Between the two halves of a slot die lies a spacer that forms the slot, through which ink of up to 100 mPa·s flows at up to 700 mm³/s on to a sheet 150 mm wide; the film must be even and at least 125 mm wide, and both edges of the sheet stay bare. The halves meet on faces 200 mm long and 47.5 mm high; from their middle and the lip's edge, an ink channel 140 mm long and 6.35 mm high, with round ends, lies 25 mm up in one face. Eight M4 screws cross the joint at 15, 45 and 75 mm to either side, 40 mm up, and at 85 mm, 17 mm up, as do two 6 mm dowels at 90 mm, 40 mm up. Ink is dear, so the space inside the spacer may hold 2 mL; the die is opened and washed after every batch, and we build 60 a year.

The spacer's thickness is the slot, and its cut-out is the film's width. I take 0.3 mm foil with an opening 140 mm wide, which leaves 5 mm of the sheet bare on each side. The opening ends level with the channel's top, 28.2 mm up, so no ink stands above it. It holds 140 x 28.2 x 0.3 mm = 1.2 mL.

Flow through a slot grows with the cube of its height. A burr of 0.01 mm would open it to 0.31 mm and pass (0.31 / 0.3)³, or 10% more ink, at that spot. So the foil is laser cut and then stoned on both faces.

Two legs, 30 mm wide, run down to the lip and close the slot's ends. The lower screws pass through the middle of the legs and clamp them close to the lip. The dowel holes are 6.2 mm, so the foil drops over the pins without buckling and still lies true. Stainless 304, passivated, stands the inks and the daily washing.

The part in build123d (millimetres):

```python
"""Die shim. Its thickness is the slot's, and its opening the coated width."""

from build123d import *

def both(*sizes):
    """Each size to either side of the middle."""
    return sorted(side * size for size in sizes for side in (-1, 1))


def row(pitch, count, middle=0):
    """Evenly spaced places about a middle."""
    return [middle + pitch * (k - (count - 1) / 2) for k in range(count)]


def grid(xs, ys, zs):
    """Every point that these coordinates give; each is a number or a list."""
    xs, ys, zs = (v if isinstance(v, (list, tuple)) else [v] for v in (xs, ys, zs))
    return [Vector(x, y, z) for x in xs for y in ys for z in zs]


CLEARANCE = {3: 3.4, 4: 4.5, 5: 5.5, 6: 6.6, 8: 9}
DOWEL_D = 6
PLATE_W = 150
DIE_L = 200
DIE_FRONT_H = 47.5
COAT_W, SHIM_T = PLATE_W - 10, 0.3  # PLATE_W is the sheet's width; 5 of it stay bare on each side
MANIFOLD_Z, MANIFOLD_R = 25, 6.35 / 2
DIE_BOLTS = [(y, 40) for y in row(30, 6)] + [(y, 17) for y in both(85)]  # six above the opening, one in each leg
DIE_DOWELS = (both(90), 40)

with BuildPart() as shim:
    with BuildSketch(Plane.YZ):
        Rectangle(DIE_L, DIE_FRONT_H, align=(Align.CENTER, Align.MIN))
        RectangleRounded(COAT_W, 2 * (MANIFOLD_Z + MANIFOLD_R), MANIFOLD_R, mode=Mode.SUBTRACT)
        with Locations(*DIE_BOLTS):
            Circle(CLEARANCE[4] / 2, mode=Mode.SUBTRACT)
        with Locations(*grid(*DIE_DOWELS, 0)):
            Circle(DOWEL_D / 2 + 0.1, mode=Mode.SUBTRACT)
    extrude(amount=SHIM_T)

result = shim.part
```
